We need the pointer spindle of a gauge, with its gear teeth. Heights are from the top face of the lower plate.

- Lower bearing: 2.0 mm hole through the 1.5 mm plate, with a solid shelf directly beneath.
- Upper bearing: 2.5 mm hole, lower face at 10.2. Above it an oil well of 2.8 mm bore reaches 17.2; the damping needs a 0.17 mm gap there.
- Driving sector: module 0.3, 20°, 132 teeth to the full circle, profile shift -0.4, centre distance 21.6 mm, lying between 0.75 and 2.25. The spindle turns 11 times as far.
- Spring collet: 3.0 mm bore, 2 mm high, pressed on from above and seated at 3.0.
- Pointer hub: 1:50 taper bore, 2.0 mm at its mouth, which should seat at 19.2; 4 mm deep.

End play 0.2 mm. Salt air, constant small movements, 10,000 a year.

A ratio of 11 to a 132-tooth wheel means 12 teeth. At 20° so few would be undercut without a profile shift of about 0.3. The +0.4 used here avoids that and matches the sector's -0.4.

The teeth are 3 mm long, so the 1.5 mm sector stays in mesh with 0.75 mm over at each side. Their root diameter is 3.09 mm. The collet seat above is 3.02 mm, so the hob runs out over it without touching, and the seat is tight in a 3.0 mm bore.

The lower pivot is 1.96 x 1.3 mm, short enough not to rub on the shelf. The shoulder at 10.0 gives the 0.2 mm end play. The 2.46 mm journal runs in the 2.5 mm bearing and leaves 0.17 mm in the well. The taper starts at 2.02 mm, so the hub seats 1 mm above its shoulder.

All this is turned in one piece from stainless 303, which cuts cleanly and rusts far less than plain steel. The teeth are then hobbed and the seats ground.

The model, in build123d:

```python
"""Pinion."""

from math import acos, atan2, cos, degrees, pi, radians, sin, tan
from build123d import *

UP = (Align.CENTER, Align.CENTER, Align.MIN)


def polar(r, angle):
    return Vector(r * cos(radians(angle)), r * sin(radians(angle)))


def heading(v):
    return degrees(atan2(v.Y, v.X))


PLAY = 0.04
TIGHT = 0.02
END_PLAY = 0.2
LEAD_IN = 0.6
POINTER_Z = 36.7
POINTER_T = 0.3
HUB_L = 4.3
HUB_BORE = 2
TAPER, HUB_DRAW, HUB_GAP = 1 / 50, 0.03, 1  # 30 N draws it on so far after it touches, well short of the shoulder
SHELF_Z = 12
MODULE, SHIFT, BACKLASH = 0.3, 0.4, 0.03
PINION_TEETH = 12
PINION_D = MODULE * (PINION_TEETH + 2 + 2 * SHIFT)
PLATE_T = 1.5
PILLAR_H = 11
FRAME_Z = SHELF_Z + PLATE_T
PIVOT_D, PIVOT_L, JOURNAL_D, SEAT_D = 2, 1.3, 2.5, 3
PINION_W = 3
SPINDLE_D = 2.9
TIP_L = 4
SHAFT_L = PILLAR_H - END_PLAY
TIP_Z = POINTER_Z + POINTER_T - HUB_L - HUB_GAP - FRAME_Z
TIP_ROOT_D = HUB_BORE + TAPER * (HUB_GAP + HUB_DRAW)
TIP_END_D = TIP_ROOT_D - TAPER * TIP_L
DAMPER_FLANGE_H = 0.8
SPINDLE_L = SHAFT_L - DAMPER_FLANGE_H
COLLET_H = 2


def steps(z, *sizes):
    """Stacks cylinders (diameter, length) and cones (diameter, length, upper diameter) on the axis, upward from z."""
    for d, length, *upper in sizes:
        with Locations((0, 0, z)):
            if upper:
                Cone(d / 2, upper[0] / 2, length, align=UP)
            else:
                Cylinder(d / 2, length, align=UP)
        z += length


def tooth_gap(teeth, shift):
    """The gap between two 20 degree involute teeth, on +x."""
    pressure, pitch_r = radians(20), MODULE * teeth / 2
    base, root, top = pitch_r * cos(pressure), pitch_r + MODULE * (shift - 1.25), pitch_r + MODULE * (shift + 1.1)
    at_base = (pi / 2 - 2 * shift * tan(pressure) + BACKLASH / MODULE) / teeth - tan(pressure) + pressure
    radii = [max(base, root) + (top - max(base, root)) * k / 5 for k in range(6)]
    flank = [polar(r, degrees(at_base + tan(acos(base / r)) - acos(base / r))) for r in radii]
    foot = polar(root, heading(flank[0]))
    with BuildSketch() as gap:
        with BuildLine():
            Spline(flank)
            Polyline((foot.X, 0), foot, *flank[: base > root])
            Line(flank[-1], (top + MODULE, 0))
            mirror(about=Plane.XZ)
        make_face()
    return gap.sketch


with BuildPart() as pinion:
    with BuildSketch():
        Circle(PINION_D / 2)
        gap = tooth_gap(PINION_TEETH, SHIFT)
        with PolarLocations(0, PINION_TEETH):
            add(gap, mode=Mode.SUBTRACT)
    extrude(amount=PINION_W)
    steps(-PIVOT_L, (PIVOT_D - PLAY, PIVOT_L))
    steps(PINION_W, (SEAT_D + TIGHT, COLLET_H), (SEAT_D + TIGHT, LEAD_IN, SPINDLE_D),
          (SPINDLE_D, SPINDLE_L - PINION_W - COLLET_H - LEAD_IN), (JOURNAL_D - PLAY, TIP_Z - SPINDLE_L), (TIP_ROOT_D, TIP_L, TIP_END_D))

result = pinion.part
```
